This is the top board of a camera's stack, making its supplies and clock; only its outline and drilling are wanted here. From its centre (x right, y to the rear), posts stand with their faces at x = ±20 under a cover 40 mm deep, and a screwdriver 1.8 mm thick must reach trimmers on the board below at (9.3, -10.7), (9.3, -14.7), (11.3, 15.3), (13, 7.1) and (-7.3, 9.8). A four-wire plug 7.5 mm wide passes down to a header at (-16.8, -7.5), its wires starting from a housing at (-15.5, 0) with four 0.5 mm pins at 1.5 mm pitch along y; six upright capacitors with 0.5 mm leads (five 6.3 mm across with leads 2.5 mm apart, one 8 mm across with leads 3.5 mm apart) and many brittle chip capacitors must also fit, and 300 boards a year are built. Two surface-mounted plugs under the board, centred at (-6.5, -12) and (12.5, -2), hold it by friction alone; each takes 10.2 mm along x and 5.6 mm along y, which the capacitor leads must miss.

A 38 mm square fills the space between the posts with 1 mm to spare at each side, and stays inside the cover's depth.

The board is 1 mm FR4. Bending strain under a given push falls with the square of thickness, so 0.8 mm laminate would strain the chip capacitors about half as much again.

Five 2.2 mm holes let the screwdriver through, and the capacitors are placed round them. A notch in the left edge, 8.2 mm wide and 3.8 mm deep, lets the plug down to its header. Its corners have a 0.8 mm radius for the router. A second notch, 3 mm wide, lies further back on the same edge.

Capacitor leads get 0.8 mm holes and the housing's pins 0.7 mm, so they drop in by hand. Two 2.8 mm corner holes stay empty.

The part in build123d (millimetres):

```python
"""Power board."""

from build123d import *

NOTCH_R = 0.8
BOARD, BOARD_T = 38, 1
CORNER_HOLE_D, CORNER_HOLES = 2.8, [(-16, -16), (16, 16)]
TRIM_HOLE_D, TRIMMERS = 2.2, [(9.3, -10.7), (9.3, -14.7), (11.3, 15.3), (13, 7.1), (-7.3, 9.8)]
NOTCH_DEPTH, WIRE_NOTCH_Y, WIRE_NOTCH_W, REAR_NOTCH_Y, REAR_NOTCH_W = 3.8, -7.5, 8.2, 12.5, 3
SMALL_CAN, SMALL_CANS = (6.3, 7.5, 2.5), [(10.8, 2.3), (-1.5, 5.7), (-10.2, -2), (-14, 7.5)]
LARGE_CAN, LARGE_CAN_AT = (8, 11.5, 3.5), (-2.2, 14.6)
TALL_CAN, TALL_CAN_AT = (6.3, 12.5, 2.5), (-11.5, 15.4)
CAN_HOLE_D = 0.8
WIRE_PITCH = 1.5
WIRE_WAYS = 4
HOUSING_AT = (-15.5, 0)
TERMINAL_HOLE_D = 0.7
TERMINALS = [(HOUSING_AT[0], HOUSING_AT[1] + ((WIRE_WAYS - 1) / 2 - n) * WIRE_PITCH) for n in range(WIRE_WAYS)]

with BuildPart() as board:
    with BuildSketch():
        Rectangle(BOARD, BOARD)
        for y, width in (WIRE_NOTCH_Y, WIRE_NOTCH_W), (REAR_NOTCH_Y, REAR_NOTCH_W):
            with Locations((-BOARD / 2, y)):
                RectangleRounded(2 * NOTCH_DEPTH, width, NOTCH_R, mode=Mode.SUBTRACT)
    extrude(amount=BOARD_T)
    with Locations(*CORNER_HOLES):
        Hole(CORNER_HOLE_D / 2)
    with Locations(*TRIMMERS):  # a screwdriver reaches the video board's trimmers through these
        Hole(TRIM_HOLE_D / 2)
    for (_, _, pitch), places in (SMALL_CAN, SMALL_CANS), (LARGE_CAN, [LARGE_CAN_AT]), (TALL_CAN, [TALL_CAN_AT]):
        with Locations(*places), GridLocations(pitch, 0, 2, 1):
            Hole(CAN_HOLE_D / 2)
    with Locations(*TERMINALS):
        Hole(TERMINAL_HOLE_D / 2)

result = board.part
```
